Please design the left side wall of a driverless pallet truck's chassis. It closes the body and ties base, decks and top together. Datum: y = 0 at the body's rear face, front negative; z from the floor.

- Outer face 430 mm left of the truck's centre, seen from in front of the truck.
- Base plate's top at z 57.9. Decks and top plate butt against the inside.
- Front cover ends at y -222, up to z 976.
- Above that, the wall's edge continues the shoulder cover: (-221, 977), about (-213, 1085), (-185, 1136), (-119, 1150), (0, 1152).
- A charging block sits outside at (-100, 462). Its back, 32 mm along y, 52 mm high and 14 mm deep, goes through the wall. Two M6 screws hold it at y -162 and -38.

Hoisting the truck puts 1.9 kN through this side. Dry warehouse, with knocks from pallets. 300 a year.

This is a flat job: one outline, one window, two threads. I cut it by laser from 6.35 mm S235 plate, weld it in and powder-coat it with the chassis.

The thickness comes from the threads and the knocks, not from hoisting. The wall is 221 mm deep, and weakest where the 34 mm window and both 6 mm threads lie level: 1,900/((221 - 34 - 12) x 6.35) = 1.7 MPa. But 6.35 mm gives the two M6 screws a full diameter of thread in the plate itself, so the charging block needs no nuts behind the wall.

The front edge stands at y -221, 1 mm behind the cover. The rear edge is flush with the body's back. The bottom is straight and stands on the base plate. The top follows the shoulder's curve, since this edge stays in sight; the laser cuts a curve as readily as a straight line.

The window is 34 x 54 mm with 8 mm corners, which leaves 1 mm round the charging block's back.

The part in build123d (millimetres):

```python
"""Left wall, drawn flat: x is the truck's y, y is the height above the floor, and z runs from the outer face inward."""

from functools import cache
from build123d import *

T6 = 6.35
T16 = 15.88
SIDES = (1, -1)
BODY_HALF, SIDE_DEPTH = 430, 221
BASE_Z = 42
BASE_TOP = BASE_Z + T16
SEAM_Z = 977
SHOULDER_ROWS = [(165, -385, 1195, 120, 112, 212), (235, -371, 1195, 126, 100, 196), (292, -355, 1192, 135, 84, 172), (350, -323, 1184, 143, 62, 138),
                 (390, -286, 1173, 152, 38, 102), (415, -248, 1161, 160, 20, 72), (434, -207, 1146, 162, 10, 52)]
CHARGE_AT = (-100, 462)


def holes(d, points):
    with Locations(*points):
        Circle(d / 2, mode=Mode.SUBTRACT)


def window(w, h, radius, *points):
    with Locations(*points):
        RectangleRounded(w, h, radius, mode=Mode.SUBTRACT)


@cache
def shoulder_loft():
    """The shoulder cover's surface, lofted through its rows."""
    sections = [Edge.make_bezier((x, y - 2, SEAM_Z - 17), (x, y + 8, SEAM_Z + upright), (x, y + knuckle, z), (x, y + flat, z), (x, 15, z))
                for x, y, z, upright, knuckle, flat in SHOULDER_ROWS]
    face = Shell.make_loft([Wire([s]) for s in sections]).face()
    return face if face.normal_at().Z > 0 else -face


def hood_edge(plane):
    """Where the shoulder's surface meets a wall."""
    return shoulder_loft().intersect(Face.make_rect(4000, 4000, plane)).edges()[0]


CHARGE_SCREWS = [(CHARGE_AT[0] + s * 62, CHARGE_AT[1]) for s in SIDES]


def side_wall_outline():
    edge = hood_edge(Plane.YZ.offset(BODY_HALF - 3))
    brow = sorted((p.Y, p.Z) for p in edge.positions([k / 16 for k in range(17)]) if p.Z > SEAM_Z + 50 and p.Y < -20)
    with BuildSketch() as wall:
        with BuildLine():
            Polyline((0, brow[-1][1]), (0, BASE_TOP), (-SIDE_DEPTH, BASE_TOP), (-SIDE_DEPTH, SEAM_Z))
            Spline((-SIDE_DEPTH, SEAM_Z), *brow, (0, brow[-1][1]), tangents=[(0, 1), (1, 0)])
        make_face()
    return wall.sketch


with BuildPart() as wall:
    with BuildSketch():
        add(side_wall_outline())
        window(34, 54, 8, CHARGE_AT)
        holes(6, CHARGE_SCREWS)
    extrude(amount=T6)

result = wall.part
```
